- Locks a drone's folding arm straight, by gloved hand, without play.
- Datum: x outward along the arm from the fold pin.
- The shut halves form one cone, 48.5 mm across at x = 22, narrowing by 2 degrees a side to 45.7 mm at x = 62. Scatter and wear may take nearly 0.5 mm off its diameter. The outer half reaches this cone only on three lands, at x = 26 to 29, 34 to 37 and 56 to 62.
- The outer half has an external M45x3 thread from x = 70.5 to 127.
- An O-ring, 2.5 mm thick, lies on a 41.2 mm groove at x = 65 to 67.5; it must rub on this part when locked.
- Unlocked, the part stays on the thread, clear of x = 62. A bolt head starts at x = 130.7.
- A hose passes 31 mm below the axis.
- Load: 147 N upward at x = 434.
- Sun, dust, pesticide; 2,400 a year.

Play at this joint would be magnified at the motor, so the sleeve wedges instead of just sliding over. It is moulded in glass-filled nylon with stock in the bore. Cone and thread are then turned, so the fit doesn't depend on shrinkage.

The sleeve is 62 mm long. Locked, its mouth is at x = 26, so 36 mm of cone covers both halves. It grips the outer one on its three lands, 12 mm in all, which are spread over those 36 mm. Backing off 39 mm takes 13 turns and frees the joint, and its tail then stops at x = 127, short of the bolt head. The cone runs on to a 45.2 mm bore, so the sleeve can travel 7 mm past its seat: 2 x 7 x tan 2° = 0.49 mm of diameter. A plain length before the thread keeps the O-ring squeezed over that travel.

The last 13.5 mm carries the M45x3 thread. At x = 62 the wall is over 4 mm; even taking all 55 N m alone it sees about 7 MPa. Twenty ribs give grip, within 29 mm of the axis.

CAD program (CadQuery, mm):

```python
"""Lock sleeve. Its thread draws the conical bore tight on both halves, so that it bears the bending without play.
z = 0 is its mouth, which lies at x = 26 when locked; z runs outward along the arm."""

import math
import cadquery as cq

LOCK_D = 45
TONGUE_END = 62
CONE_ANGLE = 2
SLEEVE_BORE = LOCK_D + 0.2
TAKE_UP = 7  # the sleeve can run so far past its seat, for 0.5 of diameter: 0.2 of moulding scatter and 0.3 of creep and wear
CONE_R = SLEEVE_BORE / 2 + TAKE_UP * math.tan(math.radians(CONE_ANGLE))  # the shut halves make one cone, of this radius at the tongue's end
LOCK_RELIEF = (65, 70.5)
DRAG_CORD = 2.5
SLEEVE_LOCKED = 26
SLEEVE_L = 62
SLEEVE_D = 57
SLEEVE_GRIP = LOCK_RELIEF[0] + DRAG_CORD + TAKE_UP - SLEEVE_LOCKED  # from its mouth to its thread


def tan(degrees):
    return math.tan(math.radians(degrees))


def flutes(count, inner, outer, width, height, draft=1.0):
    """Grip ribs round the sleeve."""
    return (
        cq.Workplane("XY")
        .polarArray((inner + outer) / 2, 0, 360, count)
        .rect(outer - inner, width)
        .extrude(height, taper=draft)
    )


def cone_r(x):
    """Where the lock sleeve seats."""
    return CONE_R + (TONGUE_END - x) * tan(CONE_ANGLE)


def sleeve_bore():
    """(radius, height) from the mouth to the thread."""
    return [
        (cone_r(SLEEVE_LOCKED) + 0.5, 0),
        (cone_r(SLEEVE_LOCKED + 0.5), 0.5),
        (SLEEVE_BORE / 2, TONGUE_END + TAKE_UP - SLEEVE_LOCKED),
        (SLEEVE_BORE / 2, SLEEVE_GRIP),
    ]


r = SLEEVE_D / 2
profile = [
    *sleeve_bore(),
    (LOCK_D / 2, SLEEVE_GRIP),  # M45x3
    (LOCK_D / 2, SLEEVE_L),
    (r - 2.4, SLEEVE_L),
    (r - 1.6, SLEEVE_GRIP),
    (r - 0.6, 0),
]

result = (
    cq.Workplane("XZ")
    .polyline(profile)
    .close()
    .revolve(360, (0, 0, 0), (0, 1, 0))
    .union(flutes(20, r - 2.8, r + 0.3, 3.6, SLEEVE_GRIP - 2))
)
```
